This is the pressure tube of a 40 mm bore air cylinder. A piston slides in it, and a cover closes each end for good.

- The cover bodies are 45 mm across, with their inner faces 148 mm apart. Measure from each face towards the middle.
- Each cover's spigot is 41.42 mm across and ends at 11 mm. Its O-ring, at 8.2 mm, is 42.1 mm across.
- Before the spigot each cover has a groove with a 39 mm root, ending at 4.8 mm. Its flank rises at 60 degrees to the axis, reaching the spigot at 5.5 mm. A lip of the cover can be rolled over whatever lies in the groove. Until then it stands upright, with its face at 2.45 mm.
- The piston seal, 40.8 mm across when free, goes in from one end.
- Pressure: up to 15 bar. Hard stops pull 4.4 kN on each joint.
- Magnetic switches outside must sense a magnet in the piston.
- 30,000 a year.

The switches rule out magnetic steel, and the covers' grooves invite a rolled joint, so the tube is aluminium 6061-T4: non-magnetic and soft enough to form. It is bought drawn to a 40 mm bore and 45 mm outside, flush with the covers. Only the ends are turned. The bore is hard anodised and polished for the seal.

Each end is opened to 41.5 mm, which lets the spigot slide in and leaves a 1.75 mm wall to roll. At 15 bar the hoop stress there is 1.5 × 20.75 / 1.75 = 18 MPa. From 11 mm a 20 degree taper leads down to the bore. It starts wider than the free piston seal, so it squeezes the seal in without cutting it.

After assembly the rim is turned in at 60 degrees, down to 39 mm, and hooks behind the spigot. In tension the thin end carries 4,400 N / 238 mm² = 18 MPa.

The part in CadQuery (millimetres):

```python
"""Barrel. Centred on z = 0."""

import math
import cadquery as cq

BORE = 40  # H9: mirror-drawn, hard anodised, then polished to Ra 0.4 or finer
STROKE = 100  # +1.0/0
BODY_D = 45
BODY_L = 92 + STROKE  # over both cover bodies
COVER_L = 22
EDGE = 0.5  # broken edges and lead-ins
LEAD_ANGLE = 20  # lead-in wherever a seal passes
SPIGOT_L = 11
SOCKET_D = 41.5  # the barrel's thinned end
ROLL_ANGLE = 60
ROLL_ROOT_D = 39
ROLL_START = 4.5  # where the barrel turns in
BUTT = 2.45  # where barrel and lip butt before rolling; the straight rim holds the metal of the rolled one
ROLL_SLOPE = math.tan(math.radians(ROLL_ANGLE))
ROLL_TIP = ROLL_START - (BODY_D - ROLL_ROOT_D) / 2 / ROLL_SLOPE
ROLL_KNEE = ROLL_START + (BODY_D - SOCKET_D) / 2 * math.tan(math.radians(ROLL_ANGLE / 2))
ROLL_HEEL = ROLL_KNEE - (SOCKET_D - ROLL_ROOT_D) / 2 / ROLL_SLOPE
LEAD_SLOPE = math.tan(math.radians(LEAD_ANGLE))
SOCKET_TAPER = (SOCKET_D - BORE) / 2 / LEAD_SLOPE
BARREL_SPAN = BODY_L - 2 * COVER_L


def half_section(*corners):
    """A sketch to revolve about z, from (radius, z) corners."""
    return cq.Workplane("XZ").polyline(corners).close()


rolled = True

end = BARREL_SPAN / 2
if rolled:
    rim = [(SOCKET_D / 2, ROLL_KNEE), (ROLL_ROOT_D / 2, ROLL_HEEL), (ROLL_ROOT_D / 2, ROLL_TIP), (BODY_D / 2, ROLL_START)]
else:
    rim = [(SOCKET_D / 2, BUTT + EDGE / LEAD_SLOPE), (SOCKET_D / 2 + EDGE, BUTT), (BODY_D / 2, BUTT)]
socket = [(BORE / 2, SPIGOT_L + SOCKET_TAPER), (SOCKET_D / 2, SPIGOT_L), *rim]
barrel = half_section(
    *[(r, s - end) for r, s in socket],
    *[(r, end - s) for r, s in reversed(socket)],
).revolve(360, (0, 0, 0), (0, 1, 0))

result = barrel
```
